A depth camera looks out through the door of a mobile robot, and needs a neat mount that also frames it. Datum: the door's back face, at the camera's centre.

- Door: 2 mm painted steel, with a round-ended opening of 97.8 x 31.8.
- Camera: 90 x 25 x 25 with round ends, its front flush with the door's front.
- The camera's back has two M3 threads, 6 deep, 22.5 to each side of the centre.
- A USB-C plug goes into the back, 34 to one side. Its body is 12.4 x 6.5 and must pass with the camera in place.
- No fasteners may show on the front.
- Splashes and damp air; 100 a year.

A bezel, a pocket and a flange in one piece would need a mould. At 100 a year that does not pay, so it is printed in PA12 powder.

The bezel, 97 x 31 mm, fills the door's opening and stands 1 mm proud, which hides the cut edge. Behind the door a flange 39 mm high and 2.5 thick laps the opening by 3.6 mm above and below. It is glued there, so nothing shows in front.

The pocket is 91 x 26 mm, half a millimetre clear all round. Its floor lies 23 mm behind the door's back face, which brings the 25 mm camera flush with the front. Two M3 screws pass the 3 mm floor from behind.

A 14.4 x 8.5 mm window in the floor gives the plug's body 1 mm all round, so the lead can be changed without taking the camera out.

Left open in front, the half-millimetre gap round the camera would let water creep to the plug and on through the window into the robot. Once the camera is screwed in, I therefore have neutral-cure silicone pressed into the gap from the front, all round. So narrow a gap is hard to fill deeply, so the silicone is also smoothed into the corner where the bezel stands 1 mm above the camera, and laps 1 mm onto the camera's rim. It can be cut out to change the camera. The glue under the flange runs round unbroken, even at the two ends, where the lap is only 1.1 mm: enough is laid on that it wells up all round into the 0.4 mm gap between bezel and door, where it is wiped flush.

The model, in CadQuery:

```python
"""Camera holder. Only its bezel stands through the door."""

import cadquery as cq

SKIN = 2
DOOR_CAMERA = (90, 25, 25)
BEZEL = (97, 31, 1)
USB_X = 34
USB_GRIP = (12.4, 6.5, 18)
CLEAR = {2: 2.4, 2.5: 2.9, 3: 3.4, 4: 4.5, 5: 5.5, 6: 6.6, 8: 9, 10: 11, 14: 15.5}


def slot(w, h, z0, z1):
    """A round-ended slot of w by h, from z0 to z1."""
    return cq.Workplane("XY", origin=(0, 0, z0)).slot2D(w, h).extrude(z1 - z0)


w, h, deep = DOOR_CAMERA
screws = cq.Workplane("XY", origin=(0, 0, -30)).polarArray(45 / 2, 0, 360, 2).circle(CLEAR[3] / 2).extrude(30)
plug = (
    cq.Workplane("XY", origin=(USB_X, 0, -30))
    .rect(USB_GRIP[0] + 2, USB_GRIP[1] + 2)
    .extrude(30)
    .edges("|Z")
    .fillet(2)
)

holder = (
    slot(w + 10, h + 14, -2.5, 0)
    .union(slot(w + 6, h + 6, SKIN - deep - 3, 0))
    .union(slot(*BEZEL[:2], 0, SKIN + BEZEL[2]))
    .cut(slot(w + 1, h + 1, SKIN - deep, SKIN + BEZEL[2]))  # silicone seals the gap round the camera, from the front
    .cut(screws)
    .cut(plug)  # the plug's whole body passes
)

result = holder
```
